Job: the end plate of a vacuum robot's brush-roller housing. It closes the tunnel, carries the roller's drive bearing, and holds motor and gears. Yearly need: 300,000.

Origin: the roller's axis at the housing's end face, on the robot's left. Positions are (back, up).
- Tunnel: radius 20.3, wall 1.8, open below; close it down to 10.5 under the axis. Housing screws, 2.2, at (−7, 24) and (25.5, −5.8).
- Bearing: 12 × 21 × 5 on the axis, from 3.2 inside the end face to 1.8 outside. The output gear's shoulder holds its outer side.
- Motor: on the housing's side at (36.2, 26.3), 27.7 across, boss 10, two M2.5 holes 16 apart, square to the line of gears.
- Gears: outside, on 2 mm steel pins at (24.9, 18.1) and (14.2, 10.3), knurled to 2.2 for the 1.8 that goes into the plate, under a separate case. Three 2.2 screws hold the case at (43.5, 31.6), (8.3, 22.3) and (23.8, 1); its seats for them reach from 4 off the plate to 5.6, where the heads bear.
- Guard: its hook, 3.6 wide and centred 5 outside the end face, catches 1.2 below the axis, 16.4 to 17.1 in front.

Peak roller torque is 0.17 N m, at 1,300 rpm. Hair and dust everywhere.

Motor, pins and bearing share one moulding, so their centre distances come from one mould and need no setting. Glass-filled nylon keeps them there while the motor warms up.

The plate is 1.8 thick, flush with the bearing's outer face. A disc of 22.1 radius, cut flat below, covers the tunnel and its wall. Two short arms reach the housing's screws.

The bearing needs more depth than the plate has, so a boss rises 4 into the tunnel. The bore is 20.92 for a press fit. A lip of 18.6 stops the bearing on the inside, and the gear's shoulder traps it from the other. Round the gear's 12 mm seat the lip leaves a gap of 3.3, through which hair and dust reach the bearing, so it is a sealed one, 6801-2RS. That has the same 12 × 21 × 5, so bore and lip suit it; its seals add a little drag. The teeth load it with 0.17 N m / 8.4 mm = 20 N, which is light.

The gear pins are pressed into holes 0.02 under size, where their knurls bite. Round each, a ring is sunk 0.6 into the running face, so that the gate mark on a gear's hub can't rub. A ledge standing 5.6 out of the outer face takes the guard's hook.

CAD program (build123d, mm):

```python
"""Roller plate. Origin: the motor's axis at the plate's outer face; x runs to the roller's axis, z into the housing.

Points that go through flat() are the robot's: x left, y back, z up from the floor, with the roller's axis at y -39, z 19.
"""

from math import acos, atan2, cos, degrees, dist, radians, sin, tan
from build123d import *

DRAFT = 0.7
WALL = 1.8
PILOT = {2.2: 1.7, 2.9: 2.25}      # cored holes for the thread-forming screws ST2.2 and ST2.9
CLEAR = {2.2: 2.5, 2.9: 3.3}
PINION = (0.5, 12)
A_WHEEL = (0.5, 44)
A_PINION = (0.7, 12)
IDLER = (0.7, 26)
ROLLER_GEAR = (0.7, 24)
A_U = PINION[0] * (PINION[1] + A_WHEEL[1]) / 2      # u: along a gearbox from its motor's axis
IDLER_U = A_U + A_PINION[0] * (A_PINION[1] + IDLER[1]) / 2
ROLLER_U = IDLER_U + IDLER[0] * (IDLER[1] + ROLLER_GEAR[1]) / 2
FACE_370, FACE_385 = (8, 2, 3, 17), (10, 2.3, 2.5, 16)  # RS-370 and RS-385 motors: boss, shaft, thread, and the distance of the two screws
SMALL_HUB = (2.1, 3.4)
PIN_PRESS = 0.02
ROLLER_Y = -39
ROLLER_R = 19
TUNNEL_R, DECK_END, DECK_FOOT, SHELF_Z = 20.3, 85, 8.5, 16
GEAR_RISE = 36
DECK_SCREWS = [(-46, 43), (-13.5, 13.2)]
ROLLER_SCREWS = [(-9, 0), (25, 13.2), (25, -13.2)]


def polar(radius, angle, about=(0, 0)):
    """A point at an angle from +x."""
    return about[0] + radius * cos(radians(angle)), about[1] + radius * sin(radians(angle))


def outline(*corners):
    """A polygon; a third number at a corner is its radius."""
    edges, ends = [], []
    for before, here, after in zip(corners[-1:] + corners[:-1], corners, corners[1:] + corners[:1]):
        at = Vector(*here[:2])
        if len(here) == 2 or not here[2]:
            ends.append((at, at))
            continue
        back, ahead = (Vector(*before[:2]) - at).normalized(), (Vector(*after[:2]) - at).normalized()
        half = acos(back.dot(ahead)) / 2
        ends.append((at + back * (here[2] / tan(half)), at + ahead * (here[2] / tan(half))))
        edges.append(Edge.make_three_point_arc(ends[-1][0], at + (back + ahead).normalized() * (here[2] / sin(half) - here[2]), ends[-1][1]))
    edges += [Edge.make_line(a[1], b[0]) for a, b in zip(ends, ends[1:] + ends[:1]) if (a[1] - b[0]).length > 1e-6]
    return Face(Wire.combine(edges)[0])


def disc(radius, at=(0, 0)):
    return Face(Wire.make_circle(radius, Plane((at[0], at[1], 0))))


def ring(inner, outer, at=(0, 0)):
    return disc(outer, at) - disc(inner, at)


def slab(x0, x1, y0, y1, radius=0):
    return outline((x0, y0, radius), (x1, y0, radius), (x1, y1, radius), (x0, y1, radius))


def belt(circles, grow=0):
    """The outline of a belt round circles (x, y, radius), given anticlockwise."""
    circles = [(x, y, r + grow) for x, y, r in circles]
    pairs = list(zip(circles, circles[1:] + circles[:1]))
    normals = [degrees(atan2(b[1] - a[1], b[0] - a[0]) - acos((a[2] - b[2]) / dist(a[:2], b[:2]))) for a, b in pairs]
    edges = [Edge.make_line(polar(a[2], n, a), polar(b[2], n, b)) for (a, b), n in zip(pairs, normals)]
    for circle, start, end in zip(circles, normals[-1:] + normals[:-1], normals):
        edges.append(Edge.make_three_point_arc(*[polar(circle[2], start + (end - start) % 360 * k / 2, circle) for k in range(3)]))
    return Face(Wire.combine(edges)[0])


def slot(a, b, width):
    return belt([(*a, width / 2), (*b, width / 2)])


def edges_at(shape, z):
    return [edge for edge in shape.edges() if all(abs((edge @ t).Z - z) < 1e-4 for t in (0, 0.5, 1))]


def flared(solid, z, way, radius):
    """A solid that stands on a face at z, with a fillet round its foot."""
    box = solid.bounding_box()
    floor = prism(slab(box.min.X - 5, box.max.X + 5, box.min.Y - 5, box.max.Y + 5), z, z - way, 0)
    standing = solid.fuse(floor)
    foot = [edge for edge in edges_at(standing, z) if edge.distance_to(solid) < 1]
    return standing.fillet(radius, foot).cut(floor).solid()


def prism(sketch, z0, z1, draft=DRAFT, on=Plane.XY, root=0, tip=0):
    """The sketch at z0, extruded to z1; it narrows by the draft on the way (widens, if that is negative). root, tip: fillets at z0 and z1."""
    solids = []
    for face in sketch.faces():
        solid = Solid.extrude(Pos(0, 0, z0) * face, (0, 0, z1 - z0))
        if draft:
            sides = [f for f in solid.faces() if abs(f.normal_at().Z) < 0.5]
            solid = solid.draft(sides, Plane((0, 0, z0), z_dir=(0, 0, z1 - z0)), draft)
        if tip:
            solid = solid.fillet(tip, edges_at(solid, z1))
        if root:
            solid = flared(solid, z0, z1 - z0, root)
        solids.append(on.from_local_coords(solid))
    return solids[0] if len(solids) == 1 else Compound(solids)


def pad(sketches, z0, z1, draft=DRAFT, on=Plane.XY, mode=Mode.ADD, **fillets):
    """Extrudes one sketch or several into the part being built."""
    add([s for sketch in (sketches if isinstance(sketches, list) else [sketches]) for s in prism(sketch, z0, z1, draft, on, **fillets).solids()], mode=mode)


def pocket(sketches, z0, z1, draft=DRAFT, on=Plane.XY, **fillets):
    """Cuts from the mouth at z0 to the floor at z1."""
    pad(sketches, z0, z1, draft, on, Mode.SUBTRACT, **fillets)


def discs(diameter, places):
    return [disc(diameter / 2, at) for at in places]


def holes(diameter, places, z0, z1, on=Plane.XY):
    pocket(discs(diameter, places), z0, z1, 0, on)


def pilots(size, places, z0, z1, on=Plane.XY):
    """Cored holes for thread-forming screws, from the mouth at z0."""
    pocket(discs(PILOT[size] + 0.05, places), z0, z1, 0.5, on)


def flat(frame, *point):
    """Where a point of the product lies in a frame's plane."""
    return tuple(frame.to_local_coords(Vector(*point)))[:2]


ROLLER_BOX = Plane((DECK_END + WALL, *polar(ROLLER_U, GEAR_RISE, (ROLLER_Y, ROLLER_R))), x_dir=(0, *polar(-1, GEAR_RISE)), z_dir=(-1, 0, 0))


def motor_screws(face):
    return [(0, -face[3] / 2), (0, face[3] / 2)]


def gate_relief(hub, u, face, way):
    """A ring sunk into the wall that a gear's hub runs on, so that the scar of its gate stays free."""
    pocket(ring(hub[0], hub[1] + 0.4, (u, 0)), face, face + 0.6 * way, 0)


def motor_plate(sketch, screws, pins, face=FACE_370):
    """The plate that shuts a gearbox and carries its motor, above z = 0."""
    pad(sketch + discs(8.2, screws), 0, WALL, 0)
    pad(discs(4.8, screws), 0, -4)
    pilots(2.2, screws, -4, WALL)
    holes(face[0] + 0.1, [(0, 0)], 0, WALL)  # the motor's boss
    holes(face[2] + 0.2, motor_screws(face), 0, WALL)
    for u, d in pins:
        holes(d - PIN_PRESS, [(u, 0)], 0, WALL)


here = lambda y, z: flat(ROLLER_BOX, 0, y, z)
lugs, axle = [here(*at) for at in DECK_SCREWS], (ROLLER_U, 0)
end = disc(TUNNEL_R + WALL, axle) - outline(here(-70, DECK_FOOT), here(-70, -10), here(0, -10), here(0, DECK_FOOT))
with BuildPart() as part:
    motor_plate(belt([(0, 0, 14.6), (ROLLER_U, 0, 11.4)]) + end + [slot(lug, polar(14, degrees(atan2(lug[1], lug[0] - ROLLER_U)), axle), 7) for lug in lugs],
                ROLLER_SCREWS, [(A_U, 2), (IDLER_U, 2)], FACE_385)
    holes(CLEAR[2.2], lugs, 0, WALL)
    for u in (A_U, IDLER_U):
        gate_relief(SMALL_HUB, u, 0, 1)
    pad(disc(12.1, axle), WALL, 5.8, 0.5)
    holes(20.92, [axle], 0, 5)  # 6801-2RS bearing, sealed against hair and dust, shut in between this lip and the gear's shoulder
    holes(18.6, [axle], 5, 5.8)
    pad(outline(here(-59, SHELF_Z - 1.2), here(-55.35, SHELF_Z - 1.2), here(-55.35, SHELF_Z + WALL), here(-59, SHELF_Z + WALL)), 0, -5.6)  # catch for the guard

result = part.part
```
